A trailing arm presses soil round new plants. A thin upright rod on it shows the rider how the arm lies, and also holds the arm up when the machine is raised.

The arm is a steel tube of 18 mm, level where the rod joins it. The rod is 6 mm thick. Its lower end is bent over and lies across the tube's direction, 16 mm above the tube's top. That end is straight for 13.5 mm, of which a clamp collar (14 mm in diameter) takes 8 mm and the tip beyond it 0.7 mm. Design the eye that joins rod and arm; the rod must be able to tilt in it.

When raised, the arm hangs here with about 70 N, or 200 N on bumps. Mud and stones fly about. Two a machine, 600 a year.

The straight end leaves 13.5 − 8 − 0.7 = 4.8 mm for the eye. A 4 mm plate fits there with 0.8 mm of play, which the rod needs to tilt; a 6 mm plate would not go in.

It is laser-cut from S235, stood on top of the tube, welded along its foot and painted with the arm.

The load is small. At 200 N the rod presses on the hole's edge with about 8 MPa, so shape follows the weld and the mud. The foot is 36 mm long, which spreads the seam along a thin tube. The sides lean in to 20 mm at the top, with rounded corners that shed soil.

The hole is 6.3 mm for the 6 mm rod and has nearly 8 mm of metal above it. The collar clears the tube by 9 mm.

CAD program (FreeCAD, mm):

```python
"""Gauge lug, drawn about the centre of its hole. y points up, and the foot stands on the tube's top at y = -16."""

import FreeCAD as App
import Part
from FreeCAD import Vector

PLATE_T = 4
TRAIL_TUBE = (18, 2)
HOOP_Z = 400
GAUGE_PIN = (600, 425)

drop = GAUGE_PIN[1] - HOOP_Z - TRAIL_TUBE[0] / 2

outline = Part.makePolygon([
    Vector(-18, -drop, 0),
    Vector(18, -drop, 0),
    Vector(10, 11, 0),
    Vector(-10, 11, 0),
    Vector(-18, -drop, 0),
])
plate = Part.Face(outline).extrude(Vector(0, 0, PLATE_T))

top_corners = [e for e in plate.Edges if e.BoundBox.ZLength > PLATE_T / 2 and e.CenterOfMass.y > 0]
plate = plate.makeFillet(8, top_corners)

result = plate.cut(Part.makeCylinder(6.3 / 2, PLATE_T))
Part.show(result)
```
